People press this button with the thumb for hours to work a hand pipette, with up to 30 N at the end of each stroke and 40 N when they are rough, even at the button's edge. It sits on a tubular stem 9.6 mm across; measured down from the stem's rim, the bore is 7.06 mm wide at the rim and 6.98 mm at 3 mm depth, with a groove 7.5 mm across centred at 2 mm, and at the bottom of the stroke the rim stops 2.5 mm above a volume wheel 20.5 mm in diameter. Yearly need is 50,000, and the surface is wiped with 70% ethanol at 5 to 40 °C.

The thumb needs more area than the stem's end offers. At 30 N a bare 9.6 mm end would press with 30/72.4 = 0.41 N/mm². An oval of about 19 × 17 mm has some 250 mm² and brings that down to 0.12 N/mm².

The head starts at the stem's width and flares upward, so all of it stays above the rim and clear of the wheel. Its top is domed, with two shallow rings cut in.

I mould it in PP, which stands ethanol and gives enough for a snap fit. The parting line follows the head's widest edge, so none crosses the face under the thumb.

A 7.08 mm spigot, 3 mm long, carries a bead that snaps into the stem's groove. The spigot is cored to 5 mm, and the core runs up to 2 mm under the crown to thin the lump in the middle. Round the core the head is still solid and up to about 4.5 mm thick, so the PP can sink there and mark the dome. Cooling time goes with the square of the thickness: this ring needs (4.5/2)², or about five times, that of the 2 mm crown, and the moulding cycle must be set for it. A 40 N push at the edge bends the spigot with 40 × 9.5 = 380 N·mm, or 380/26 mm³, about 15 MPa.

CAD program (build123d, mm):

```python
"""Button."""

from math import cos, pi, sin
from build123d import *

DRAFT = 0.6
PRESS = 0.04
RING = 0.25
STEM_BORE_R = 3.5
BUTTON = [(0, 4.85, 4.85), (1, 5.8, 5.4), (2, 7.9, 6.3), (3.2, 10.6, 7.5), (6.5, 16, 10.5)]  # height, half width, half depth
BUTTON_H, BUTTON_CROWN, BUTTON_RINGS = 6.2, 17, (2.6, 4.8)


def spin(points, mode=Mode.ADD):
    """Revolves a profile of (radius, height) about Z."""
    with BuildSketch(Plane.XZ) as profile:
        with BuildLine():
            Polyline(*points, close=True)
        make_face()
    return revolve(profile.sketch, Axis.Z, mode=mode)


def pins(places, radius, start, end, taper=0, mode=Mode.ADD):
    """Upright round pins, or holes, that narrow from one height to another."""
    with BuildSketch(Plane.XY.offset(start)) as plan:
        with Locations(*places):
            Circle(radius)
    return extrude(plan.sketch, end - start, taper=taper, mode=mode)


def ring_bead(radius, z, mode=Mode.ADD):
    """A bead round a seat, or its groove, which is shallow enough to be stripped off its core."""
    spin([(radius - 0.3, z - 0.6), (radius, z - 0.6), (radius + RING, z - 0.2), (radius + RING, z + 0.2), (radius, z + 0.6), (radius - 0.3, z + 0.6)], mode)


def oval(plane, a, b):
    """An ellipse that starts on the plane's X axis, whichever way it is longer."""
    points = [plane.from_local_coords((a * cos(k * pi / 8), b * sin(k * pi / 8))) for k in range(16)]
    return Face(Wire([Edge.make_spline(points, periodic=True, parameters=list(range(17)))]))


def under_crown(depth=0):
    """All that lies under the button's crown, which falls more to the sides than to the front."""
    with BuildPart() as crown:
        with Locations((0, 0, BUTTON_H - BUTTON_CROWN - depth)):
            Sphere(BUTTON_CROWN, rotation=(0, 90, 0))
    return scale(crown.part, (1, 1.3, 1), about=(0, 0, 0), mode=Mode.PRIVATE)


with BuildPart() as rings:
    with BuildSketch():
        for r in BUTTON_RINGS[::-1]:
            Circle(r + 0.25)
            Circle(r - 0.25, mode=Mode.SUBTRACT)
    extrude(amount=BUTTON_H + 1)
    add(under_crown(0.2), mode=Mode.SUBTRACT)
with BuildPart() as button:
    loft([oval(Plane.XY.offset(z), a, b) for z, a, b in BUTTON])
    add(under_crown(), mode=Mode.INTERSECT)
    fillet(button.faces().sort_by(Axis.Z)[-1].outer_wire().edges(), 0.5)
    add(rings.part, mode=Mode.SUBTRACT)
    pins([(0, 0)], STEM_BORE_R + PRESS, -3, 0)
    ring_bead(STEM_BORE_R + PRESS, -2)
    pins([(0, 0)], STEM_BORE_R - 1, -3, BUTTON_H - 2, DRAFT, Mode.SUBTRACT)

result = button.part
```
